- Sits behind the clear window of a toy robot's eye. It hides the circuit board round the LED display and protects it when a child presses the window with 50 N.
- Datum: the eye's centre and the rear face of the window.
- Its seat is 26.8 × 26.6 mm with 7.2 mm corner radii. The opening seen from outside is 25.0 × 24.8 mm.
- The display is 17.8 × 12.7 mm, centred; its face is 0.4 mm behind the window.
- The board's front is 3.8 mm behind the window. Four 2 mm props support the board from behind, at ±10.8 and ±10.7 mm.
- It goes in from behind, before the board.
- Indoor use; 200,000 a year.

The push has to go round the display, not through it. So the mask is a shallow tray: a 1.4 mm plate behind the window and a 1.1 mm rim that runs back 3.8 mm to the board. At the corners the rim lies exactly over the four props, and the board is squeezed there instead of bent. Pressed in the middle, each prop carries 50 / 4 = 12.5 N. Pressed near a corner, one prop can take almost all 50 N: on its 2 mm tip of 3.1 mm² that is 50 / 3.1 = 16 MPa, well under the 40 MPa or so at which ABS yields.

Outside it measures 26.5 × 26.3 mm, 0.15 mm clear of its seat all round, and it covers everything the opening shows. The cut-out is 18.6 × 13.4 mm, which leaves 0.35 to 0.4 mm round the display, enough for a display soldered slightly off centre.

Black ABS hides the board without paint. The tray has no undercuts, so it is moulded with a straight pull, and board and window hold it without any fastener.

CAD program (build123d, mm):

```python
"""Eye mask."""

from functools import cache
from build123d import *

DRAFT = 0.6
EYE_W = 31.4
EYE_H = 31.2
EYE_R = 9.5
BEZEL_T = 2.0
PANE_T = 1.2
MASK_T = 1.4
PANE_INSET = 2.45
WINDOW = (18.6, 13.4)
EYE_BOARD_DEPTH = 7.0


def eye_outline(inset):
    with BuildSketch() as outline:
        RectangleRounded(EYE_W - 2 * inset, EYE_H - 2 * inset, EYE_R - inset)
    return outline.sketch


@cache
def make_eye_mask():
    """Black frame round the display; its rim passes a push on the pane through the board to the props behind."""
    rim = EYE_BOARD_DEPTH - BEZEL_T - PANE_T
    with BuildPart() as mask:
        extrude(eye_outline(PANE_INSET), amount=rim, dir=(0, 0, -1), taper=DRAFT)
        extrude(Pos(0, 0, -MASK_T) * eye_outline(PANE_INSET + 1.1), amount=-rim, mode=Mode.SUBTRACT)
        Box(*WINDOW, 2 * rim, mode=Mode.SUBTRACT)
    return mask.part


result = make_eye_mask()
```
